A router's vacuum deck is built from long planks side by side at 170 mm pitch. Each must carry the sheet, duct the suction and form clamping slots with its neighbours. Datum: plank centre, underside, mid-length.

- Top at z = 50; length 3283, between end caps sealed with rubber. Cap screws: M5 at x = ±67, z = 24.
- T-slots centred on the joints: mouth 10 wide, inside 22 wide from z = 26 to 42.
- Supports every 490 mm; M6 screws from below at x = ±72, y = -1500, -520, 460, 1440.
- A manifold seals on the underside round y = 1560 with an O-ring of 60 mm inside diameter; M6 screws at x = 0, y = 1516 and 1604.
- The spoilboard above has a channel 46 wide and 2300 long, centred at y = -265.
- Suction 0.3 bar; sheets up to 150 kg.

Six per machine, 300 a year, nearly a kilometre of plank.

Nearly a kilometre a year of one constant section calls for an extrusion, in 6063-T6. Saw, drill and tap do the rest.

The section is 168.8 wide, which leaves 1.2 mm between planks. Extrusions of this width usually vary by up to 1 mm either way, so the gap comes out at 0.2 to 2.2 mm. With a nominal gap of only 0.4 mm, a plank could come out 170.6 wide, 0.6 more than the pitch. Each edge carries half a T-slot, so two neighbours make a whole one. Inside are two chambers with mostly 4 mm walls; they are the air ducts.

The floor thickens where screws go. At x = ±72 it is 12 mm, two diameters of M6 thread. These threads open into the ducts, so their screws are set with thread lock, which also seals them. The middle web widens to 12 mm near the floor and stays so up to z = 19, so the manifold's threads, drilled 18 deep, end in solid metal. A solid round rib at x = ±67 runs the full length and is drilled and tapped M5 at the ends.

Twelve pairs of 6.5 mm holes at 200 mm pitch open the top. They span 2200 mm and stand at x = ±16, inside the spoilboard's channel. Two 18 mm holes below, one per chamber, lie within the O-ring.

CAD program (build123d, mm):

```python
"""Deck plank."""

from build123d import *

RIGHT = (1, 0, 0)
BACK = (0, 1, 0)
UP = (0, 0, 1)
DOWN = (0, 0, -1)
PITCH = {3: 0.5, 4: 0.7, 5: 0.8, 6: 1, 8: 1.25, 10: 1.5, 12: 1.75, 20: 2.5}


def both(half, middle=0):
    """Two values, one to each side of a middle."""
    return (middle - half, middle + half)


def row(count, pitch, middle=0):
    """Evenly spaced values about a middle."""
    return tuple(middle + (k - (count - 1) / 2) * pitch for k in range(count))


def grid(*axes):
    """The points at all the given x, y and z."""
    xs, ys, zs = (a if isinstance(a, tuple) else (a,) for a in axes)
    return [(x, y, z) for x in xs for y in ys for z in zs]


def shifted(points, x=0, y=0, z=0):
    return [(a + x, b + y, c + z) for a, b, c in points]


DECK_Z, DECK_L = 900, 3300
MID_Y = DECK_L / 2
PLANKS, PLANK_W, PLANK_H, PLANK_WALL, PLANK_GAP = 9, 170, 50, 4, 1.2  # the gap takes up an extrusion 1 mm too wide
PLANK_X = row(PLANKS, PLANK_W)
SLOT_MOUTH, SLOT_WIDE, SLOT_FLOOR, SLOT_LIP = 5, 11, 26, 42  # half widths and heights of a T-slot
STRIP_SCREW_Y = row(17, 200)
CAP_T = 6
GASKET_FITTED = 2.5
PLANK_L = DECK_L - 2 * (CAP_T + GASKET_FITTED)
PLANK_BOSS_X, PLANK_BOSS_H, PLANK_WEB_H, PLANK_INLET_X, PLANK_INLET_D = 72, 12, 21, both(16), 18
SLOT_PORT = (18, 24)
SLOT_PORT_D = 10
PAD_AT = (320, 75, DECK_Z)
PAD_PLANK = 6
PAD_SCREW_X = both(27)
SPOIL_Y = 1385
SUCTION_D, SUCTION_HOLES = 6.5, grid(PLANK_INLET_X, row(12, 200, SPOIL_Y - MID_Y), PLANK_H)
MANIFOLD_Y = 3210
MANIFOLD_SCREW_Y = both(44)
CROSS_Y = row(7, 490, MID_Y - 70)
TAB_SCREW_Y = 40
DECK_SCREW_Y = tuple(y + TAB_SCREW_Y for y in CROSS_Y[::2])


def facing(points, way):
    """A place at each point, its z along the way."""
    return [Plane(point, z_dir=way).location for point in points]


def boss(points, way, d, length, mode=Mode.ADD):
    with Locations(facing(points, way)):
        Cylinder(d / 2, length, align=(Align.CENTER, Align.CENTER, Align.MIN), mode=mode)


def hole(points, way, d, depth):
    boss(points, way, d, depth, Mode.SUBTRACT)


def tapped(points, way, m, depth):
    """A blind thread, drilled three pitches deeper."""
    hole(points, way, m, depth)
    hole(points, way, m - PITCH[m], depth + 3 * PITCH[m])


def outline(corners, plane=Plane.XY):
    """A sketch through corners (u, v) or (u, v, radius)."""
    with BuildSketch(plane) as shape:
        with BuildLine():
            Polyline([corner[:2] for corner in corners], close=True)
        make_face()
        for u, v, radius in (corner for corner in corners if len(corner) == 3):
            fillet(shape.vertices().sort_by_distance((u, v, 0))[0], radius)
    return shape.sketch


def prism(corners, axis, span, mode=Mode.ADD):
    """An outline in (y, z), (x, z) or (x, y), extruded over a span of the third axis."""
    plane, way = {"x": (Plane.YZ.offset(span[0]), RIGHT), "y": (Plane.XZ.offset(-span[0]), BACK), "z": (Plane.XY.offset(span[0]), UP)}[axis]
    extrude(outline(corners, plane), span[1] - span[0], dir=way, mode=mode)


def symmetric(half):
    """A whole outline from its right half."""
    return half + [(-u, *rest) for u, *rest in reversed(half)]


outer = 0
pad = False

with BuildPart() as piece:
    half, wall, span = PLANK_W / 2, PLANK_WALL, both(PLANK_L / 2)
    edge, neck, ports = half - PLANK_GAP / 2, half - SLOT_WIDE, both(half - SLOT_PORT[0])
    prism(symmetric([(edge, 0), (edge, SLOT_FLOOR), (neck, SLOT_FLOOR), (neck, SLOT_LIP), (half - SLOT_MOUTH, SLOT_LIP), (half - SLOT_MOUTH, PLANK_H)]), "y", span)
    chamber = [(6, wall), (PLANK_BOSS_X - 7, wall), (PLANK_BOSS_X - 7, PLANK_BOSS_H), (half - wall, PLANK_BOSS_H), (half - wall, SLOT_FLOOR - wall),
               (neck - wall, SLOT_FLOOR - wall), (neck - wall, PLANK_H - wall), (wall / 2, PLANK_H - wall), (wall / 2, PLANK_WEB_H), (6, PLANK_WEB_H - 2)]
    for side in (-1, 1):
        prism([(side * x, z) for x, z in chamber], "y", span, Mode.SUBTRACT)
    boss(grid(ports, span[0], SLOT_PORT[1]), BACK, SLOT_PORT_D, PLANK_L)
    for side in (-1, 1):
        tapped(grid(ports, side * span[1], SLOT_PORT[1]), (0, -side, 0), 5, 14)
        hole(grid(side * PLANK_BOSS_X, STRIP_SCREW_Y if side == outer else tuple(y - MID_Y for y in DECK_SCREW_Y), 0), UP, 6, PLANK_BOSS_H)
    hole(SUCTION_HOLES, DOWN, SUCTION_D, wall)
    hole(grid(PLANK_INLET_X, MANIFOLD_Y - MID_Y, 0), UP, PLANK_INLET_D, wall)
    tapped(shifted(grid(0, MANIFOLD_SCREW_Y, 0), y=MANIFOLD_Y - MID_Y), UP, 6, 15)
    if pad:
        hole(shifted(grid(PAD_SCREW_X, 0, PLANK_H), PAD_AT[0] - PLANK_X[PAD_PLANK], PAD_AT[1] - MID_Y), DOWN, 4, wall)

result = piece.part
```
